An energy chain runs beside one beam of a small gantry and needs something to lie on. Datum: the beam's front end, its side face and its foot.

- The beam's side face has M3 threads at 30, 290 and 510 mm from the front, 13 mm above the foot.
- The chain is 27 mm wide, its middle 27.5 mm out from that face, and it lies 5.5 mm above the foot.
- Its fixed bracket takes M3 screws at 344 and 356 mm. From there the chain runs forward, and its bend comes as far as 11 mm ahead of the beam's front end.
- The leads come to the bracket from behind the beam, whose rear end is at 577 mm, in line with the chain. They must be tied down along the way.
- A window pane stands 73 mm out from the beam's face.
- The chain and its leads weigh under 1 kg.
- 20 trays a year.

The chain needs a smooth floor with an edge on both sides, and the beam offers three threads in a line. A folded channel in 1.5 mm 5052 does it, laser-cut and anodised.

It is 55.5 mm wide, well inside the pane. The flange against the beam is 14 mm high and carries the three fixing holes; the outer one is 10 mm and keeps the chain from wandering off. The floor starts 51 mm ahead of the beam, 40 mm beyond the furthest point of the chain's bend.

Behind the fixed bracket no chain lies on the tray, but the leads come in there, 27.5 mm out from the beam. A narrow angle from 381 mm on would do for the third screw, yet over these last 196 mm nothing would carry the leads or take a tie. Floor and outer flange therefore run on at the full 55.5 mm to 577 mm, the beam's rear end.

The ties go through pairs of 3.4 mm holes, 15 and 40 mm out from the beam, at 400, 480 and 560 mm, so that each tie straddles the leads. Ahead of the beam or beside the bracket ties would hold nothing, for no lead runs loose there. Two more holes take the bracket.

The part in FreeCAD (millimetres):

```python
"""Cable tray. x runs out from the beam's side face; y = 0 lies 236 behind the beam's front end, and z = 0, the tray's underside, 4 above the beam's foot."""

import math

import FreeCAD as App
import Part
from FreeCAD import Vector

UP = Vector(0, 0, 1)
RIGHT = Vector(1, 0, 0)
CLEAR = {3: 3.4, 4: 4.5, 5: 5.5, 6: 6.6, 8: 9}
MODULE_W = 40
SIDE_HOLE_Z = 13
TRAY_HOLES = (30, 290, 510)
BEAM_X = (-311, 288.5)
BEAM_START = -236
CHAIN_SCREWS = (8, 20)
Y_CHAIN_X = 336
Y_CHAIN_ENDS = (100, 306)
TRAY_T, TRAY_W, TRAY_Y, TRAY_Z = 1.5, 55.5, (-287, 341), 4
TRAY_EYES = [(x, BEAM_START + y) for y in (400, 480, 560) for x in (15, 40)]  # in pairs: each tie straddles the leads behind the bracket


def on_z(points, z):
    return [(x, y, z) for x, y in points]


def drill(shape, points, way, d, depth):
    """Holes into the face that looks along way."""
    return shape.cut([Part.makeCylinder(d / 2, depth, Vector(*p), -way) for p in points])


def line(a, b):
    return Part.LineSegment(a, b).toShape()


def arc(centre, r, start, end):
    """An arc in the XZ plane, its angles in degrees from +x towards +z."""
    angles = [math.radians(a) for a in (start, (start + end) / 2, end)]
    points = [centre + Vector(r * math.cos(a), 0, r * math.sin(a)) for a in angles]
    return Part.Arc(*points).toShape()


t, (y0, y1) = TRAY_T, TRAY_Y

# The folded sheet's section; the bends have inner radius t
left = Vector(2 * t, y0, 2 * t)
right = Vector(TRAY_W - 2 * t, y0, 2 * t)
section = Part.Wire([
    line(Vector(0, y0, 14), Vector(0, y0, 2 * t)),
    arc(left, 2 * t, 180, 270),
    line(Vector(2 * t, y0, 0), Vector(TRAY_W - 2 * t, y0, 0)),
    arc(right, 2 * t, 270, 360),
    line(Vector(TRAY_W, y0, 2 * t), Vector(TRAY_W, y0, 10)),
    line(Vector(TRAY_W, y0, 10), Vector(TRAY_W - t, y0, 10)),
    line(Vector(TRAY_W - t, y0, 10), Vector(TRAY_W - t, y0, 2 * t)),
    arc(right, t, 360, 270),
    line(Vector(TRAY_W - 2 * t, y0, t), Vector(2 * t, y0, t)),
    arc(left, t, 270, 180),
    line(Vector(t, y0, 2 * t), Vector(t, y0, 14)),
    line(Vector(t, y0, 14), Vector(0, y0, 14)),
])
tray = Part.Face(section).extrude(Vector(0, y1 - y0, 0))

tray = drill(tray, [(t, BEAM_START + x, SIDE_HOLE_Z - TRAY_Z) for x in TRAY_HOLES], RIGHT, CLEAR[3], t)
tray = drill(tray, on_z(TRAY_EYES + [(Y_CHAIN_X - BEAM_X[1] - MODULE_W / 2, Y_CHAIN_ENDS[0] + y) for y in CHAIN_SCREWS], t), UP, CLEAR[3], t)

result = tray
Part.show(result)
```
